Six of these push the water under a robotic jellyfish, 60 degrees apart round its axis. All radii are from that axis.

Each is carried by a flat lobe, 8 mm wide, that runs from a ring out to R33. The lobe's underside is self-adhesive film. Inside R22 the same film is the working muscle and must stay free. The ring rolls, which swings the paddle through about 5 degrees round a tangent at R22, at up to 200 degrees a second.

Midway between two of the positions hangs a round seal, 13 mm across, centred at R28.5; keep 2 mm away from it. Nothing may reach beyond R50, where the bell's edge would no longer shield it from knocks. The muscle is weak and the robot floats in balance, so we want much area for little mass, and a blade that stays flat in the stroke. Fresh water. Sixty a year.

Area far from the hinge moves the most water, so the paddle is a fan on a short stalk. It spans 55 of the available 60 degrees and ends at R45. Neighbours lie 3 to 4 mm apart when level, which leaves room for the swing, and the blade has about 380 mm².

The stalk is 8 mm wide like the lobe and starts at R25, 3 mm outside the working film. That gives 8 x 8 mm of bond up to R33. The fan starts at a straight edge at R33.5, just past the lobe, which keeps it 2.3 mm from the seal.

At 200 degrees a second the middle of the blade moves at about 63 mm/s. With a drag coefficient of 2 the force is 0.5 × 1000 × 2 × 0.063² × 0.00038 = 1.5 mN. Clear PET 0.5 mm thick stays flat under that, and the paddle weighs only about 0.3 g.

The outline is flat, so a laser cuts it from film without tooling. All corners have 1.5 mm radii.

The part in OpenSCAD (millimetres):

```openscad
// Paddle. A fan on a stalk, round the bell's axis.

$fn = 96;

LOBE_W = 8;
PADDLE_T = 0.5;
PADDLE_TIP_R = 45;
PADDLE_SPAN = 55;
PADDLE_CORNER = 1.5;
PADDLE_ROOT_R = 25;  // ends of the stalk, which sticks to the films under a lobe
PADDLE_HEEL_R = 33.5;

heel = PADDLE_HEEL_R * tan(PADDLE_SPAN / 2);
stalk = LOBE_W / 2;

module blade() {
    tip = [for (i = [0:$fn])
        let (a = PADDLE_SPAN * (i / $fn - 1 / 2))
        PADDLE_TIP_R * [cos(a), sin(a)]];
    polygon(concat(tip, [
        [PADDLE_HEEL_R, heel], [PADDLE_HEEL_R, stalk], [PADDLE_ROOT_R, stalk],
        [PADDLE_ROOT_R, -stalk], [PADDLE_HEEL_R, -stalk], [PADDLE_HEEL_R, -heel]
    ]));
}

// Rounds the outer corners, then the inner ones
module fillet(r) {
    offset(r = -r) offset(delta = r)
        offset(r = r) offset(delta = -r)
            children();
}

linear_extrude(PADDLE_T)
    fillet(PADDLE_CORNER)
        blade();
```
